Each spray head of a drone needs a housing over its disc motor, which is 36 mm in diameter and 32 mm high. Taking the flat top of the disc guard as z = 0, the motor stands on the guard, screws come up through it at x = ±22 mm, and a 22 mm tube from which everything hangs ends on the head's axis at z = 40. A 10.5 mm valve, 3.8 mm off the axis, and a 3 mm cable rise from the motor into that tube. Liquid inside the motor cools it, so no air need pass; outside there is constant chemical mist. The hanging parts weigh about 0.2 kg, doubled in a hard landing, and 1,600 housings are made a year.

The housing is a hanger as much as a cover: guard, motor and disc hang from two screws, and the whole from the tube.

PA6-GF30 holds screw threads well and stands the mist. It is injection moulded with 2.2 mm of wall at the rim. The inside narrows from 37.6 to 36.8 mm, which gives draft and still clears the motor by 0.4 mm all round.

The neck takes the tube over 16 mm and stops it on a shoulder. Its bore narrows from 22.4 to 22.06 mm, so it can't grip the tube: the tube is glued in, and the whole head hangs by that glue. Over some 1,100 mm² of joint, the 4 N of a hard landing asks less than 0.01 MPa of it. Below the shoulder a 19 mm opening lets valve and cable through.

The screws lie outside the motor, so two 7 mm bosses stand on the flanks, each tied in by a web. Their bores taper from 2.45 to 2.2 mm for tapping screws. A lip 2 mm proud runs round at z = 31. It is an undercut, so two slides form the flanks beneath it.

The model, in OpenSCAD:

```openscad
// Head shell. The disc guard's flat top, z = 0 in the brief, lies here at z = -192 (head_floor); +z is up in both.

$fn = 192;

stalk_d = 22;
stalk_end = -152;
head_d = 42;
head_neck = -136;
head_floor = -192;
head_screw_x = 22;
head_lip = -161;
eps = 0.01;

// A solid of revolution through [radius, station].
module turned(points) {
    rotate_extrude() polygon(points);
}

module at_screws() {
    for (angle = [0, 180])
        rotate([0, 0, angle])
            translate([head_screw_x, 0, head_floor])
                children();
}

module head_room() {
    turned([
        [0, head_floor - eps],
        [head_d / 2 - 2.2, head_floor - eps],
        [head_d / 2 - 2.2, head_floor],
        [head_d / 2 - 2.6, -159],
        [13, -154.5],
        [0, -154.5]
    ]);
}

module stalk_socket() {
    turned([
        [0, head_neck + eps],
        [stalk_d / 2 + 0.2, head_neck + eps],
        [stalk_d / 2 + 0.2, head_neck],
        [stalk_d / 2 + 0.03, stalk_end],
        [9.5, stalk_end],
        [9.5, -155],
        [0, -155]
    ]);
}

module head_bores() {
    at_screws()
        turned([
            [0, -eps],
            [2.45 / 2, -eps],
            [2.45 / 2, 0],
            [2.2 / 2, 12],
            [0, 12]
        ]);
}

module screw_posts() {
    web = head_screw_x - (head_d / 2 - 1.5);
    at_screws()
        linear_extrude(height = 13.5) {
            circle(d = 7);
            translate([-web, -3.5]) square([web, 7]);
        }
}

module shell() {
    difference() {
        union() {
            turned([
                [0, head_neck],
                [13.4, head_neck],
                [13.7, -150],
                [head_d / 2 - 0.4, -157],
                [head_d / 2 + 2, head_lip + 2.5],
                [head_d / 2 + 2, head_lip],
                [head_d / 2 - 0.3, head_lip - 0.2],
                [head_d / 2, head_floor],
                [0, head_floor]
            ]);
            screw_posts();
        }
        head_room();
        stalk_socket();
        head_bores();
    }
}

shell();
```
